In a zinc die casting cell, two toggles lock each of the small slides that hold the steel clips. This link is the rear half of a toggle, between a fixed lug and the knee. The knee pin lies 32 mm from the lug's pin. Lug and front link are both 16 mm thick and 20 mm wide, with ends rounded about their pins. Both pins are 10 mm, ground to 9.96 mm for running play, hardened, and oiled at mid-length. The lug's pin holds 32.4 mm between head and clip. The knee pin holds 42.8 mm, which includes a 5 mm drive link on each outer side. As the slide opens, the link swings 45° and the front link folds 91° against it. A bracket wall stands 14 mm outside the line of the straight toggle. Plan for 20 kN on the slide, still to be tested, so 10 kN on each toggle. We need 80 a year, for a warm and dusty foundry.

The link has to push on two 16 mm parts without bending their pins to one side, so it straddles both. Two 7.95 mm leaves, joined by a 7 mm web, form a fork at each end. The slots are 16.4 mm wide and leave 0.2 mm on either side.

Each slot ends 12.5 mm from its pin. When the toggle folds, the front link's flank lies along the web, 10 mm from the pin, and clears it by about 2.4 mm. The slot corners have 2 mm radii, because sharp inside corners would start cracks in a hardened part.

At 10 kN the leaves bear on a pin with 10,000 / (2 x 7.95 x 10) = 63 N/mm². Over the leaves the link measures 32.3 ± 0.05 mm after nitriding, which leaves 0.1 mm of play on the lug's pin, and 0.05 mm at the least. Full 8 mm leaves would make it 32.4 mm and fill that pin: there would be no play, and a link 0.1 mm over size would keep the clip out of its groove. On the knee pin the drive links have 0.5 mm in all.

It is milled from 42CrMo4. The eyes are reamed before the slots are cut, so both leaves line up. Nitriding then hardens the bores, and honing brings them to size.

CAD program (build123d, mm):

```python
"""Core rear link."""

from functools import cache
from build123d import *

def span(size):
    """A size is (from, to), or a width about zero."""
    return tuple(sorted(size)) if isinstance(size, tuple) else (-size / 2, size / 2)


def block(x, y, z, radius=0, along=Axis.Z, mode=Mode.ADD):
    """A box between limits; radius rounds the edges that run along one axis."""
    (x0, x1), (y0, y1), (z0, z1) = span(x), span(y), span(z)
    solid = Solid.make_box(x1 - x0, y1 - y0, z1 - z0, Plane((x0, y0, z0)))
    add(solid.fillet(radius, solid.edges().filter_by(along)) if radius else solid, mode=mode)


def pocket(x, y, z, radius=0, along=Axis.Z):
    block(x, y, z, radius, along, Mode.SUBTRACT)


FORK_ROOT = 2
END_PLAY = 0.2
GRIP_PLAY = 0.1  # of the link between head and clip of the lug's pin

class CORE:
    """Sizes of the small slides' toggles."""
    link = 32  # between the pins
    pin = 10
    lug = 10  # half a link's width
    leaf = 8  # half the thickness of lug and front link


def fork(size):
    """Half the length that the lug's pin holds between head and clip."""
    return 2 * size.leaf + END_PLAY


def toggle_link(length, eyes, bores, thickness):
    with BuildSketch(Plane.XY.offset(-thickness / 2)) as outline:
        with Locations((length / 2, 0)):
            SlotCenterToCenter(length, eyes)
        for x, bore in zip((0, length), bores):
            with Locations((x, 0)):
                Circle(bore / 2, mode=Mode.SUBTRACT)
    extrude(outline.sketch, thickness)


def forked_link(size):
    """Two leaves on a web; they take the tail block's lug and the front link between them."""
    toggle_link(size.link, 2 * size.lug, (size.pin, size.pin), 2 * fork(size) - GRIP_PLAY)
    for x in (0, size.link):
        pocket((x - 1.25 * size.lug, x + 1.25 * size.lug), 2 * size.lug, 2 * (size.leaf + END_PLAY), FORK_ROOT, Axis.Y)


@cache
def make_core_rear_link():
    with BuildPart() as piece:
        forked_link(CORE)
    return piece.part


result = make_core_rear_link()
```
